A racing quadcopter's battery strap runs between the frame's upper plate and the lowest circuit board. This part lifts one side of the board to let it through; a second one lifts the other side.

- Datum: the plate's top face and the craft's centre, with x along the strap.
- The strap is 16 mm wide and 1.2 mm thick, centred on y = 0. It must slide freely.
- At x = ±15.25, y = 15.25, M3 screws rise through nuts that stand 1.5 mm above the plate and are 6.3 mm across. The board rests here.
- At x = ±20, y = 20 stand 5 mm round posts, fitted later from above.
- The load is the light clamping of a plastic nut on each screw.
- 600 a year.

The strap needs 1.2 mm and some play, so I make the spacer 2.5 mm thick. One piece reaches both screws through a 4 mm wide bar, which keeps the pair together while the boards go on.

It is printed from PA12 powder, because the underside is hollowed and 600 a year don't call for a mould. A pocket 6.7 mm across and 1.7 mm deep covers each nut. The spacer thus rests on the plate, not on the nuts, and 0.8 mm of nylon remains above to carry the board. A channel joins each pocket to the eye beside it.

The eyes have 5.4 mm holes, which let the 5 mm posts through to the plate. The necks round the screws reach in to y = 10.85 mm, so the strap's edge at 8 mm has 2.85 mm of room. The top edges are rounded by 0.8 mm.

The model, in build123d:

```python
"""Strap spacer. Lifts one side of the boards, so that the strap passes under them; two standoffs stand through its eyes."""

import math
from build123d import *

ARM_TURNS = (-45, 45, 135, 225)  # arms 1 to 4: rear right, front right, front left, rear left
M3_PRINTED = 3.4
STACK_PITCH = 30.5  # standard flight controller hole square
POST_PITCH = 40
STACK_R, POST_R = STACK_PITCH / math.sqrt(2), POST_PITCH / math.sqrt(2)
SPACER_T, SPACER_EYE, SPACER_NECK, SPACER_ROUND = 2.5, 9.6, 8.8, 0.8
SPACER_BAR_W, SPACER_POCKET_D, SPACER_POCKET_H = 4, 6.7, 1.7  # the pockets cover the clinch nuts
POST_HOLE = 5.4


def polar(r, angle):
    return r * math.cos(math.radians(angle)), r * math.sin(math.radians(angle))


def square(pitch):
    return [(x * pitch / 2, y * pitch / 2) for x, y in ((1, -1), (1, 1), (-1, 1), (-1, -1))]


turns = ARM_TURNS[1:3]
with BuildPart() as spacer:
    with BuildSketch():
        with Locations((0, STACK_PITCH / 2)):
            Rectangle(STACK_PITCH, SPACER_BAR_W)
        for turn in turns:
            with Locations(polar((STACK_R + POST_R) / 2, turn)):
                SlotCenterToCenter(POST_R - STACK_R, SPACER_NECK, rotation=turn)
            with Locations(polar(POST_R, turn)):
                Circle(SPACER_EYE / 2)
    extrude(amount=SPACER_T)
    fillet(spacer.edges().group_by(Axis.Z)[-1], SPACER_ROUND)
    with BuildSketch():
        for turn in turns:
            with Locations(polar(STACK_R, turn)):
                Circle(SPACER_POCKET_D / 2)
                Rectangle(POST_R - STACK_R, SPACER_BAR_W, rotation=turn, align=(Align.MIN, Align.CENTER))
    extrude(amount=SPACER_POCKET_H, mode=Mode.SUBTRACT)
    for pitch, d in ((STACK_PITCH, M3_PRINTED), (POST_PITCH, POST_HOLE)):
        with Locations(*square(pitch)[1:3]):
            Hole(d / 2)

result = spacer.part
```
